- Marking plate for a pneumatic gripper, 1,500 a year.
- It sits on a broad face of the hard anodised aluminium body, on the flat strip between two switch grooves.
- The strip is 16.4 mm wide and 47 mm high, measured from the body's base, and it is centred on the face.
- Switches slide along both grooves and their cables lie beside the strip, so nothing may overhang the groove mouths.
- Parts of the host machine may lie close to the face, so the label must hardly stand out from it.
- It meets factory dust, fingers and traces of grease. It carries no load.

A film does this job with almost no height. Polyester (PET), 0.1 mm thick and with its own adhesive, stands up to grease and handling, and a steel-rule die cuts it from strip.

At 12 mm wide it leaves 2.2 mm to each groove, so a label stuck on slightly askew still keeps clear of the switches. It is 25 mm high, which fits the 47 mm strip with room at both ends. The corners have a radius of 0.5 mm, because a sharp corner of film is the first place to lift.

CAD program (build123d, mm):

```python
"""Label."""

from build123d import *

LABEL_W = 12
LABEL_H = 25
LABEL_T = 0.1
LABEL_R = 0.5

with BuildPart() as label:
    with BuildSketch():
        RectangleRounded(LABEL_W, LABEL_H, LABEL_R)
    extrude(amount=LABEL_T)

result = label.part
```
